Behind the spring of an indoor fibre plug sits the piece that anchors the cable; 100,000 are needed yearly. Its front face, the datum, takes the spring (3.5 mm outside, 8 to 14 N) and stops a 2.3 mm stem. It enters a square pocket, 3.94 wide at the front and 4.01 at its end, 4.3 back. Two springy side arms there, of PBT with 30% glass, have windows 3.2 wide, with rear edges at 2.2 leaning 5 degrees. A 1.4 mm tube slides through the middle. A rubber boot begins at 5.4 with a lip of 3.7 bore, 1.2 long. A crimp sleeve of 3.4 bore, 4.3 outside, clamps aramid yarn from 7.2 to 11.2 and seats on a 45 degree cone. Everything must pass inside a sliding grip with a 5.6 mm high bore. The cable pulls with 100 N, on top of the spring, and may twist.

The tail must stay round under a crimp and the barbs must hold 114 N, so this is a zinc die casting, plated with copper and nickel.

A 3.85 square spigot fits the pocket and keeps a twist of the cable from the fibre. Its two barbs, 0.55 high and 2.4 wide, bear on about 2.3 mm² together: 114 / 2.3 = 50 MPa, under half of the 120 MPa or so that the arms' PBT stands. Their rear faces are hooked 5 degrees, so a pull draws the arms in. The 5.4 flange starts at 4.6, which leaves 0.3 behind the pocket's end for the arms to drop over the hooks; the spring takes up that room.

Next come a 3.7 neck for the boot's lip, a 4.3 bead that retains it, and a 3.4 tail with three grooves 0.15 deep for the yarn and a chamfer for the sleeve. The passage is 1.6 at mid-length and widens both ways, so two core pins can draw.

The model, in CadQuery:

```python
"""SC rear body."""

from math import radians, tan
import cadquery as cq

DRAFT = 0.5
EDGE = 0.2
SLOPE = tan(radians(DRAFT))
TAIL_D, TAIL_L, TAIL_GROOVES, TAIL_PITCH, TAIL_DEPTH = 3.4, 4.0, 3, 1.0, 0.15
SLEEVE_WALL = 0.45
SLEEVE_D = TAIL_D + 2 * SLEEVE_WALL
LIP_D = 3.7
LIP_L = 1.2
SC_FRONT = 2.1  # behind the ferrule's tip
HOUSING_L = 20.8
CATCH_Z = 5.3
WALL_T = 1.0
SNAP_Z = 18.7
POCKET_Z = CATCH_Z + WALL_T
HUB_R = 0.25
HUB_HEAD_L = 2.7
SC_SPRING = dict(wire=0.5, outer=3.5, active_coils=7, free_length=10.3, fitted_length=7.5)  # 9 N mated
PASSAGE_D = 1.6
SPIGOT_AF, BARB_H, BARB_W, BARB_Z, BARB_LAND, BARB_HOOK = 3.85, 0.55, 2.4, 0.3, 0.3, 5
FLANGE_D, FLANGE_L, BEAD_L = 5.4, 0.8, 0.6
SNAP_ROOM = 0.3  # between housing and flange, for the arms to drop behind the hooked barbs; the spring takes it up
HUB_AT = SC_FRONT + POCKET_Z
SC_SPRING_AT = HUB_AT + HUB_HEAD_L
REAR_AT = SC_SPRING_AT + SC_SPRING["fitted_length"]
BARB_END, SPIGOT_L = SC_FRONT + SNAP_Z - REAR_AT, SC_FRONT + HOUSING_L + SNAP_ROOM - REAR_AT
NECK_Z = SPIGOT_L + FLANGE_L
TAIL_Z = NECK_Z + LIP_L + BEAD_L
REAR_L = TAIL_Z + TAIL_L


def half_section(*points):
    """The outline through (diameter, z) points that a round piece is revolved from."""
    return cq.Workplane("XZ").polyline([(d / 2, z) for d, z in points]).close()


def both_sides(*points):
    """The outlines through (width, z) points, on +x and on -x."""
    sides = cq.Workplane("XZ")
    for side in (1, -1):
        sides = sides.polyline([(side * w / 2, z) for w, z in points]).close()
    return sides


def tail_outline(z):
    """The (diameter, z) points of a crimp tail that begins at z: grooves for the yarn, and a chamfer on which the sleeve seats."""
    root, groove = TAIL_D - 2 * TAIL_DEPTH, TAIL_PITCH / 2
    points = [(TAIL_D, z)]
    for at in (z + (i + 0.5) * TAIL_PITCH for i in range(TAIL_GROOVES)):
        points += [(TAIL_D, at), (root, at + TAIL_DEPTH), (root, at + groove), (TAIL_D, at + groove + TAIL_DEPTH)]
    return [*points, (TAIL_D, z + TAIL_L - EDGE), (TAIL_D - 2 * EDGE, z + TAIL_L)]


def rear_body_bore():
    """The passage for the lead-in tube, with draft from its middle."""
    mouth = PASSAGE_D + 2 * REAR_L * SLOPE
    section = half_section((0, 0), (mouth, 0), (PASSAGE_D, REAR_L / 2), (mouth, REAR_L), (0, REAR_L))
    return section.revolve(360, (0, 0, 0), (0, 1, 0))


bead, top, hook = NECK_Z + LIP_L, SPIGOT_AF + 2 * BARB_H, BARB_H * tan(radians(BARB_HOOK))

# the square spigot keeps a twist of the cable from the fibre
spigot = (
    cq.Workplane("XY")
    .rect(SPIGOT_AF, SPIGOT_AF)
    .extrude(SPIGOT_L)
    .edges("|Z")
    .fillet(2 * HUB_R)
    .faces("<Z")
    .edges()
    .chamfer(EDGE)
)
flange_and_tail = half_section(
    (0, SPIGOT_L), (FLANGE_D, SPIGOT_L), (FLANGE_D, NECK_Z), (LIP_D, NECK_Z), (LIP_D, bead), (SLEEVE_D, bead),
    (SLEEVE_D, TAIL_Z), *tail_outline(TAIL_Z), (0, REAR_L)
).revolve(360, (0, 0, 0), (0, 1, 0))

# two barbs, hooked so that a pull draws the housing's arms in
barbs = both_sides(
    (SPIGOT_AF, BARB_Z), (top, BARB_END - BARB_LAND), (top, BARB_END + hook), (SPIGOT_AF, BARB_END)
).extrude(BARB_W / 2, both=True)

result = spigot.union(flange_and_tail).union(barbs).cut(rear_body_bore())
```
